A robot's cable harness runs through the hollow aluminium hub of its elbow, and something must keep it off the metal edges. The hub's bore is 21 mm across and 13 mm long; one liner goes in from each end, and both are the same. Measured from the end of the bore, the inner one has a recess 40 mm across and 4 mm deep around it. At the outer end the hub is 25 mm across and flush with the bearing it carries, whose inner ring is 28.8 mm across and turns with it. The outer liner's collar stands in the upper arm, which turns round it: for the first 1.5 mm inside a wave washer of 32.1 mm bore, then in a 33.5 mm bore. The harness is 13 mm thick, its largest plugs are 10.2 mm square and 14.6 × 5.6 mm, and it bends away at both ends while the joint twists it by up to 80° each way. Two per robot make 2,400 a year.

The harness slides and twists on this part, so I want a slippery, insulating plastic: acetal, turned from rod. At 2,400 a year so simple a ring needs no mould.

The bore is 19 mm. The plugs are at most 15.6 mm across their corners and pass, and the 13 mm bundle keeps room to twist. With a shank of 21.08 mm the wall is 1 mm. The 0.08 mm of interference holds the liner without screws or glue.

The shank is 6.4 mm long, so two of them leave 0.2 mm between their ends and both collars seat.

The harness bears hardest where it bends away, so the mouth is rounded to 3 mm radius, the full thickness of the collar. The collar is 27 mm across. At the outer end it laps 1 mm onto the bearing's inner ring and stops 0.9 mm short of that ring's edge, so it stays off the seal beyond, which turns with the arm. That leaves 2.5 mm all round to the wave washer, which turns with the arm too, and the collar's 3 mm thickness stays inside the 4 mm recess at the other end.

The part in CadQuery (millimetres):

```python
"""J3 liner."""

import math
import cadquery as cq

ELBOW_HUB_BORE = 21
LINER_MOUTH = 3  # a liner with a mouth of this radius is pressed into each end of the hub
START = -6.4
OUTSIDE = ELBOW_HUB_BORE + 0.08
FLANGE = 27
INSIDE = 19
EDGE = 0.2

mouth_centre = INSIDE / 2 + LINER_MOUTH
mouth_middle = LINER_MOUTH * math.sqrt(0.5)

liner = (
    cq.Workplane("XZ")
    .moveTo(INSIDE / 2, START)
    .lineTo(OUTSIDE / 2, START)
    .lineTo(OUTSIDE / 2, 0)
    .lineTo(FLANGE / 2, 0)
    .lineTo(FLANGE / 2, LINER_MOUTH)
    .lineTo(mouth_centre, LINER_MOUTH)
    .threePointArc((mouth_centre - mouth_middle, mouth_middle), (INSIDE / 2, 0))
    .close()
    .revolve(360, (0, 0), (0, 1))
)

# a lead-in chamfer on every outside corner
liner = liner.faces("<Z").edges("%CIRCLE").chamfer(EDGE)
liner = liner.edges("%CIRCLE").edges(cq.selectors.RadiusNthSelector(-1)).chamfer(EDGE)

result = liner
```
